This part carries a rope pulley's support block on the back of a lift's aluminium column. The datum is the column's centreline at the pulley's height. The web is 5 mm thick, with a window from 9 mm left to 43 mm right and 66 mm up and down; fins stand at 61 mm on either side, and the column ends 110 mm above. The pulley, 118 mm in diameter and 14 mm wide, is centred 17 mm to the right and 14.5 mm behind the web's back face, with its plane turned 55° from the web, so it passes through the window. The support block is steel, 12 mm thick and 120 mm high, and its foot is centred 47 mm to the right. The rope pulls the pulley down with up to 11.4 kN. We build 1,500 a year, for damp sites.

The middle of the block's foot lands between the window and the right fin, so that strip must be solid: a post from 43 to 60 mm, 1 mm short of the fin. Arms 34 mm high run left from its ends, above and below the window, and spread the load into the web. The left side stays open, since nothing stands there, which makes the plate a C, 98 mm wide and 200 mm high.

Four M10 screws, 74 × 172 mm apart, hold the plate. The 17 mm post is too slender to bring the left pair an equal share of the 11.4 kN, so the right pair is reckoned to carry it alone: 5.7 kN down on each screw, and 1.9 kN sideways, since the pull acts 29 mm to their left. That makes 6.0 kN each, or 120 MPa of bearing pressure in the 5 mm web, about half the yield strength of its 6061-T6 aluminium. The plate is 8 mm S355, laser-cut, then drilled and tapped, so no nuts are needed beside the pulley. It is weldable for the block's foot, and is zinc-plated after welding. The corners have 5 mm radii.

CAD program (FreeCAD, mm):

```python
"""Lead pulley plate."""

import FreeCAD as App
import Part
from FreeCAD import Vector

FIN_IN = 61
WINDOW_H = 132
WINDOW_R = 5
LEAD_WINDOW_X = (-9, 43)
LEAD_PLATE_T, LEAD_PLATE_X, LEAD_PLATE_H, LEAD_SCREWS = 8, (-38, FIN_IN - 1), 200, [(x, s * 86) for x in (-28, 46) for s in (-1, 1)]

window = Part.makeBox(
    2 * FIN_IN, WINDOW_H, LEAD_PLATE_T,
    Vector(LEAD_WINDOW_X[1] - 2 * FIN_IN, -WINDOW_H / 2, 0),
)

plate = Part.makeBox(
    LEAD_PLATE_X[1] - LEAD_PLATE_X[0], LEAD_PLATE_H, LEAD_PLATE_T,
    Vector(LEAD_PLATE_X[0], -LEAD_PLATE_H / 2, 0),
).cut(window)
upright = [e for e in plate.Edges if e.BoundBox.ZLength > LEAD_PLATE_T / 2]
plate = plate.makeFillet(WINDOW_R, upright)

holes = [Part.makeCylinder(10 / 2, LEAD_PLATE_T, Vector(x, y, 0)) for x, y in LEAD_SCREWS]

result = plate.cut(holes)
Part.show(result)
```
